A brake solenoid hangs by its rear eye from a vertical steel leg, and swings a degree or two at each stroke. Design the piece that it swings on.
- Datum: the leg's face, with an M6 thread through 12.7 mm of plate.
- Eye: 10.1 mm bore, 20 mm wide, its middle 25 mm from the face.
- The solenoid's body has a radius of 22.5 mm, and must not rub on the leg.
- Load: 154 N across the eye, in line with the solenoid.
- Rain and dust, no greasing.
- 200 a year.

The eye needs a smooth journal and a fixed distance from the leg. One turned sleeve gives both, with an M6 screw and washer through its 6.6 mm bore. Phosphor bronze runs against the steel eye without grease and doesn't rust into it; the pressure is only 154/(9.9 × 20) = 0.8 MPa.

The journal is 9.9 mm across and 20.4 mm long. That leaves the eye 0.2 mm in the bore and 0.4 mm sideways, so the washer clamps the sleeve and not the solenoid.

A 15 mm collar, 14.8 mm long, reaches back to the leg and puts the eye's middle at 25 mm. Its broad foot matters: the load bends the joint with 154 × 25 = 3.9 N m, and the screw must hold about 1.7 kN to keep the foot seated. An M6 screw does that easily.

CAD program (FreeCAD, mm):

```python
"""Top pivot. z is the sleeve's axis and points away from the leg: the journal begins at z = 0, and the leg's face is at z = -14.8."""

import FreeCAD as App
import Part
from FreeCAD import Vector

CLEAR = {3: 3.4, 4: 4.5, 5: 5.5, 6: 6.6}  # clearance drills
LEAD = 0.6  # lead-in chamfers
LEG_Y = 93
SOLENOID_Y = 68
SOLENOID_EYE = 20
PIVOT_D = 10


def ring(points):
    """A section to revolve about z, from (r, z) corners."""
    corners = [Vector(r, 0, z) for r, z in points]
    return Part.Face(Part.makePolygon(corners + corners[:1]))


def pivot_section(length, seat_y):
    """The sleeve's outline in (r, z), from the journal's free end to the collar's foot on the leg."""
    return [(PIVOT_D / 2 - 0.3, length), (PIVOT_D / 2 - 0.05, length - LEAD), (PIVOT_D / 2 - 0.05, 0), (7.5, 0), (7.5, SOLENOID_Y + length / 2 - seat_y)]


TOP_PIVOT_L = SOLENOID_EYE + 0.4
TOP_PIVOT = pivot_section(TOP_PIVOT_L, LEG_Y)
section = TOP_PIVOT

sleeve = ring([(CLEAR[6] / 2, section[0][1]), *section, (CLEAR[6] / 2, section[-1][1])]).revolve(Vector(0, 0, 0), Vector(0, 0, 1), 360)

result = sleeve
Part.show(result)
```
